Pressed by a child into the side of a toy's head, this piece makes the positive contact of a solar panel and helps to lock two shells together. From the head's side face, a split boss of 6.4 mm diameter stands 1.7 mm out with a 4.4 mm hole through it; inside, a loose ring terminal with a 2.8 mm hole and 0.4 mm thickness lies against a coil spring of 4.3 mm bore, whose far end rests on a lug 11.9 mm in. The spring is 7.0 mm long when free and must be held at 5.6 mm, where it pushes back with about 1.6 N. The pole must be readable by eye or finger, the toy gets wet, and 100,000 are required each year.

One push has to find a loose ring, press it on the spring and lock the shells. The piece is therefore a cap with a stepped stem. A 2.6 mm pin leads, tapered to a blunt point over its last 1.5 mm, and picks up the ring's 2.8 mm hole even if it lies off centre. The pin runs on into the spring and keeps the ring centred.

Behind it, a 4.2 mm stem makes a shoulder 5.9 mm inside the head's face. With the 0.4 mm ring and the lug at 11.9 mm, that leaves 5.6 mm for the spring.

The cap closes over the 6.4 mm boss with four V ribs, 0.1 mm tight on the diameter, which grip both halves and hold against the spring. Two crossed slots, 0.6 mm deep, mark the pole. It is moulded in ABS, which also insulates the contact.

CAD program (CadQuery, mm):

```python
"""Plus cap."""

import math
import cadquery as cq

DRAFT = 1.0
WALL_DRAFT = 0.5
CAP_BITE = 0.1
DOWEL_TIGHT = 0.012
HEAD_X = 21.4
BOSS_END_X = 23.1
TERMINAL_R = 4.5
STUB_R = 3.2
CAP_L = 3.0
CAP_PIN_D = 2.6
CAP_STEM_D = 4.2
SPRING_L = 5.6
SPRING_SEAT_X = 9.2
LUG_T = 0.3
RING_T = 0.4
RING_X = SPRING_SEAT_X + LUG_T + SPRING_L


def rib(reach, height):
    """A V rib whose crest points to the origin from reach along +x."""
    points = [(reach, 0), (reach + 0.4, -0.5), (reach + 0.4, 0.5)]
    return cq.Workplane("XY").polyline(points).close().extrude(height)


def ribbed(d, ribs, angle, height, fit=(DOWEL_TIGHT, CAP_BITE)):
    """A light fit on a round pin, with V ribs that still grip when it comes out wide."""
    body = cq.Workplane("XY").circle((d - fit[0]) / 2).extrude(height)
    crest = rib((d - fit[1]) / 2, height)
    for i in range(ribs):
        body = body.cut(crest.rotate((0, 0, 0), (0, 0, 1), angle + i * 360 / ribs))
    return body


def turned(profile):
    """A solid of revolution about z, from (radius, z) corners."""
    return cq.Workplane("XZ").polyline(profile).close().revolve(360, (0, 0, 0), (0, 1, 0))


slots = 2

depth, shoulder, tip = BOSS_END_X - HEAD_X, RING_X + RING_T - HEAD_X, SPRING_SEAT_X + 1.5 - HEAD_X
top = CAP_L + 0.2
top_r = TERMINAL_R - top * math.tan(math.radians(DRAFT))
stem_r = CAP_STEM_D / 2 - (depth - shoulder) * math.tan(math.radians(WALL_DRAFT))

head = turned([(0, 0), (TERMINAL_R, 0), (top_r, top), (0, top)]).faces(">Z").edges().fillet(0.9)
stem = turned([
    (0, depth), (CAP_STEM_D / 2, depth), (stem_r, shoulder),
    (CAP_PIN_D / 2, shoulder), (CAP_PIN_D / 2 - 0.05, tip + 1.5), (0.4, tip), (0, tip),
])
cap = head.cut(ribbed(2 * STUB_R, 4, 25, depth)).union(stem)

slot = cq.Workplane("XY", origin=(0, 0, CAP_L - 0.4)).rect(2 * TERMINAL_R, 1.1).extrude(0.6)
for i in range(slots):
    cap = cap.cut(slot.rotate((0, 0, 0), (0, 0, 1), i * 180 / slots))

result = cap
```
